- Magnetic core of a 600/5 A ring transformer, cast into the side bushing of a 12 kV breaker. It feeds protection relays.
- Duty: 10 VA, class 10P10, 50 Hz. The ratio must still hold at ten times the rated current.
- Primary: one straight copper rod, 20 mm thick, on the core's axis and at line voltage. Leave at least 25 mm of resin between rod and winding.
- Secondary: 120 turns wound directly on the core, 2.5 mm thick on every side.
- The resin drum round it all is 133 mm across. Keep at least 3 mm of resin outside the winding.
- The wound ring may be 57 mm long at most.
- It is wound, impregnated and then cast in hot epoxy; service is at -40 to +40 °C outdoors.
- 2,400 a year.

At ten times rated current the secondary drives 50 A. The burden is 10 VA / (5 A)² = 0.4 Ω, so it needs 20 V, and the winding's own resistance comes on top. The core must not saturate below that sum.

I make it a ring of 80 mm bore, 120 mm outside and 50 mm long. Its section is 20 x 50 mm, about 950 mm² of it steel. At 1.7 T that gives 4.44 x 50 x 120 x 1.7 x 0.00095 = 43 V, so 23 V remain for the winding.

With 2.5 mm of winding the ring grows to 75 and 125 mm, and to 55 mm in length. That leaves 27.5 mm of resin to the live rod and 4 mm outside.

Grain-oriented strip is wound up like a tape. The flux then follows the rolling direction all the way round and crosses no air gap, which keeps the magnetising current and so the error small. Resin bonds the turns, and a powder coat keeps the strip's edges from cutting the wire's enamel.

The part in FreeCAD (millimetres):

```python
"""CT core."""

import FreeCAD as App
import Part
from FreeCAD import Vector

CT_BORE = 75
CT_D = 125
CT_W = 55
CT_BUILD = 2.5

bore = CT_BORE + 2 * CT_BUILD
outside = CT_D - 2 * CT_BUILD
length = CT_W - 2 * CT_BUILD

core = Part.makeCylinder(outside / 2, length)
result = core.cut(Part.makeCylinder(bore / 2, length))

Part.show(result)
```
